In each pole of a 600 A breaker, four of these fixed contacts share the current, and 24,000 are needed a year. They hang on an 8 mm pin in a slot 29 mm wide whose middle 9.8 mm is taken, and current leaves through their flanks at the pin, where 420 N presses them together; measured from the pin, the moving contact arrives 28 mm below and 9 mm in front, against a silver-alloy tip 2 mm thick and 8 mm high, after pushing the finger back 2.7 mm. A coil spring shared by two fingers presses forward 22 mm below the pin, with 118 N a finger when closed, and a fixed face 18 mm behind the pin is there to stop the finger when open.

Two fingers on each side of the slot have 9.6 mm, so each is 4.8 mm thick. Copper carries the 150 A: at the narrowest place, 10.2 mm wide, this is 3 A/mm².

The tip is brazed to a flat 7 mm in front of the pin. With the spring's 118 N at 22 mm, the tip presses with 118 × 22 / 28 = 93 N. A push of 2.7 mm at 28 mm is 5.5° of swing. I therefore tilt the rear flank by 5.5°, so it stands square to the spring while the contact is open. A rounded heel above the pin then rests on the fixed face.

At this number a blanking die pays. Blanking leaves rolled edges and a slight bow, so both flanks are ground flat to pass current at the pin. The pivot hole is reamed, and the finger is silvered.

The part in build123d (millimetres):

```python
"""Main finger."""

import math
from build123d import *

def polar(radius, angle, about=(0, 0)):
    return (about[0] + radius * math.cos(math.radians(angle)), about[1] + radius * math.sin(math.radians(angle)))


def heading(start, end):
    return math.degrees(math.atan2(end[1] - start[1], end[0] - start[0]))


def swung(point, angle, about=(0, 0)):
    """Where a point of a lever lies when the lever stands at angle on the pivot about."""
    return polar(math.hypot(*point), heading((0, 0), point) + angle, about)


PIN_D = 8
FINGER_PIVOT = (298, 378)
FINGER_T = 4.8
CONTACT_Y = 289
MAIN_Z = 350
BLOCK_Y = 316
MAIN_TIP_T = 2
MAIN_REST = -5.5
CONTACT_SPRING_Y = (300, 318.5)


def level(z):
    return Plane.XY.offset(z)


FLAT = level(0)


def outline(plane, *polygons):
    """Polygons of corners (u, v) or (u, v, radius)."""
    with BuildSketch(plane) as sketch:
        for corners in polygons:
            spots, rounds = [Vector(c[0], c[1]) for c in corners], []
            for k, (corner, spot) in enumerate(zip(corners, spots)):
                radius = corner[2] if len(corner) > 2 else 0
                back, on = (spots[k - 1] - spot).normalized(), (spots[(k + 1) % len(spots)] - spot).normalized()
                half = math.radians(back.get_angle(on)) / 2
                reach = radius / math.tan(half)
                rounds.append([spot + back * reach, spot + (back + on).normalized() * (radius / math.sin(half) - radius), spot + on * reach] if radius else [spot])
            with BuildLine():
                for k, arc in enumerate(rounds):
                    if (arc[0] - rounds[k - 1][-1]).length > 1e-6:
                        Line(rounds[k - 1][-1], arc[0])
                    if len(arc) == 3:
                        ThreePointArc(*arc)
            make_face()
    return sketch.sketch


def discs(plane, places, diameter):
    with BuildSketch(plane) as sketch:
        with Locations(*places):
            Circle(diameter / 2)
    return sketch.sketch


def holes(plane, places, diameter, depth):
    extrude(discs(plane, places, diameter), depth, mode=Mode.SUBTRACT)


def lever(plane, hub, *ends):
    """Round ends (centre, radius), each tied to the hub by its tangents."""
    with BuildSketch(plane) as sketch:
        for centre, radius in (hub, *ends):
            with Locations(centre):
                Circle(radius)
        for centre, radius in ends:
            way, spread = heading(hub[0], centre), math.degrees(math.acos((hub[1] - radius) / math.dist(hub[0], centre)))
            Polygon(polar(hub[1], way - spread, hub[0]), polar(radius, way - spread, centre), polar(radius, way + spread, centre), polar(hub[1], way + spread, hub[0]), align=None)
    return sketch.sketch


def is_nook(plate, edge):
    return sum(plate.part.is_inside(edge.center() + Vector(polar(0.1, angle))) for angle in range(1, 360, 10)) > 20


def blend(plate, radius):
    """Rounds the sharp inside corners of a flat piece."""
    fillet([edge for edge in plate.edges().filter_by(Axis.Z) if is_nook(plate, edge)], radius)


O = (0, 0)
FINGER_FACE, FINGER_SEAT, FINGER_HEEL = CONTACT_Y - FINGER_PIVOT[0], CONTACT_SPRING_Y[0] - FINGER_PIVOT[0], BLOCK_Y - 4 - FINGER_PIVOT[0]

face, tip = FINGER_FACE + MAIN_TIP_T, MAIN_Z - FINGER_PIVOT[1]
with BuildPart() as finger:
    extrude(lever(FLAT, (O, 7.5), (swung((FINGER_HEEL, 9), -MAIN_REST), 4)), FINGER_T)
    extrude(outline(FLAT, [(face, 0), (face, tip - 7, 2.5), (*swung((FINGER_SEAT, tip - 7), -MAIN_REST), 2.5), (*swung((FINGER_SEAT, tip + 15), -MAIN_REST), 5), (6, 0)]), FINGER_T)
    blend(finger, 2.5)
    holes(FLAT, [O], PIN_D, FINGER_T)

result = finger.part
```
